- Holds the motor of a spinning-disc spray nozzle dry, and meters liquid onto the disc below.
- Datum: the top rim, z = 0, on the spindle's axis.
- A cap plugs in from above: 36 mm pilot down to z = −5.5, then 35.4 mm with an O-ring at z = −7.8. Two M3 set screws hold it at z = −2.8.
- The motor, 28 mm across, stands at z = −20, with a 4 mm spindle that leaves downward through a 4 × 9 × 3 mm lip seal. Two M3 screws at y = ±8.5 come up from below into blind holes in the motor and must not leak.
- A hose elbow with an M5 thread and a flat sealing ring enters from −x.
- Liquid must fall on the disc 9 mm from the axis.
- Flow is 0.6 to 1 L/min, with about 2.5 bar available. Sister nozzles may differ by 0.03 bar in head, yet must stay within a tenth in flow.
- Pesticide. 1,200 a year.

Seal bores and a metering hole need accuracy, so I turn the housing from 6061-T6 and hard anodise it against the liquid. It is 41 mm across and 29 mm high, with a wall of at least 2.2 mm round the O-ring.

The floor is 9 mm thick so that the liquid's way fits inside it. The M5 port runs in at z = −24.5 from a small milled flat, on which the elbow's ring seals, and stops short of the spindle. A 1.3 mm orifice drops from it, 9 mm off the axis. At 0.6 L/min it takes about 0.5 bar, so 0.03 bar of head changes the flow by 3 %. At 1 L/min it takes about 1.4 bar, well within supply.

The lip seal sits in a recess in the floor. Round each motor screw a shallow seat, 0.8 mm deep, takes a small O-ring, which seals on the motor's face. Water that climbs the threads ends in the motor's blind holes and can't spread into the housing.

The part in CadQuery (millimetres):

```python
"""Nozzle housing. Here the top rim lies at z = -150, not at 0: add 150 to get the brief's heights."""

import cadquery as cq

SIDES = (1, -1)
PITCH = {3: 0.5, 4: 0.7, 5: 0.8, 6: 1.0, 8: 1.25}  # ISO coarse threads
CLEAR = {3: 3.4, 4: 4.5, 5: 5.5, 6: 6.6}  # ISO 273 clearance holes

NOZZLE_D, NOZZLE_TOP, NOZZLE_FLOOR, NOZZLE_Z = 41, -150, -170, -179
CAP_PILOT = 36
CAP_PILOT_Z = -155.5
CAP_GLAND = 35.4
CAP_SCREW_Z = -152.8
ORIFICE_D = 1.3  # meters each disc: 0.35 bar at 0.5 L/min and 2.2 bar at 1.25, against 0.03 bar between sister nozzles
PORT_Z = -174.5
FEED_R = 8
MOTOR_SCREW_Y = 8.5
SEAL_D = 9
MOTOR_SCREWS, SCREW_RING_D, SCREW_RING_DEPTH = [(0, s * MOTOR_SCREW_Y) for s in SIDES], 6.2, 0.8
PORT_FLAT, PORT_FLAT_TOP = 20, PORT_Z + 4.5  # the elbow's sealing ring sits on a flat
HOUSING_PROFILE = [(NOZZLE_D / 2, NOZZLE_TOP), (NOZZLE_D / 2, NOZZLE_Z + 0.3), (NOZZLE_D / 2 - 0.3, NOZZLE_Z), (2.5, NOZZLE_Z), (2.5, NOZZLE_FLOOR - 3),
                   (SEAL_D / 2, NOZZLE_FLOOR - 3), (SEAL_D / 2, NOZZLE_FLOOR), (CAP_GLAND / 2, NOZZLE_FLOOR), (CAP_GLAND / 2, CAP_PILOT_Z - 0.8),
                   (CAP_PILOT / 2, CAP_PILOT_Z), (CAP_PILOT / 2, NOZZLE_TOP - 0.6), (CAP_PILOT / 2 + 0.3, NOZZLE_TOP)]
HOUSING_GROOVES, GROOVE_W, GROOVE_DEPTH = (-156, -169), 1.5, 0.6

housing = cq.Workplane("XZ").polyline(HOUSING_PROFILE).close().revolve(360, (0, 0, 0), (0, 1, 0))

for z in HOUSING_GROOVES:
    groove = (
        cq.Workplane("XY", origin=(0, 0, z - GROOVE_W))
        .circle(NOZZLE_D / 2 + 0.5)
        .circle(NOZZLE_D / 2 - GROOVE_DEPTH)
        .extrude(GROOVE_W)
    )
    housing = housing.cut(groove)

# motor screws, each with a recess for its sealing ring
housing = (
    housing.copyWorkplane(cq.Workplane("XY", origin=(0, 0, NOZZLE_FLOOR)))
    .pushPoints(MOTOR_SCREWS)
    .cboreHole(CLEAR[3], SCREW_RING_D, SCREW_RING_DEPTH)
)

# flat and tapped port for the elbow
flat = cq.Workplane("XY").box(NOZZLE_D - PORT_FLAT, NOZZLE_D, PORT_FLAT_TOP - NOZZLE_Z, centered=(False, True, False))
housing = housing.cut(flat.translate((-NOZZLE_D, 0, NOZZLE_Z)))
port = cq.Workplane("YZ", origin=(-PORT_FLAT, 0, PORT_Z))
thread = port.circle(5 / 2).extrude(6.5)
core = port.circle((5 - PITCH[5]) / 2).extrude(12.5)
housing = housing.cut(thread).cut(core)

# metering orifice, from the bottom face up into the port
orifice = cq.Workplane("XY", origin=(-FEED_R - 1, 0, NOZZLE_Z)).circle(ORIFICE_D / 2).extrude(4.5)
housing = housing.cut(orifice)

# cap screws, through both sides of the rim
cap_screws = cq.Workplane("XZ", origin=(0, 0, CAP_SCREW_Z)).circle(3 / 2).extrude(NOZZLE_D, both=True)
housing = housing.cut(cap_screws)

result = housing
```
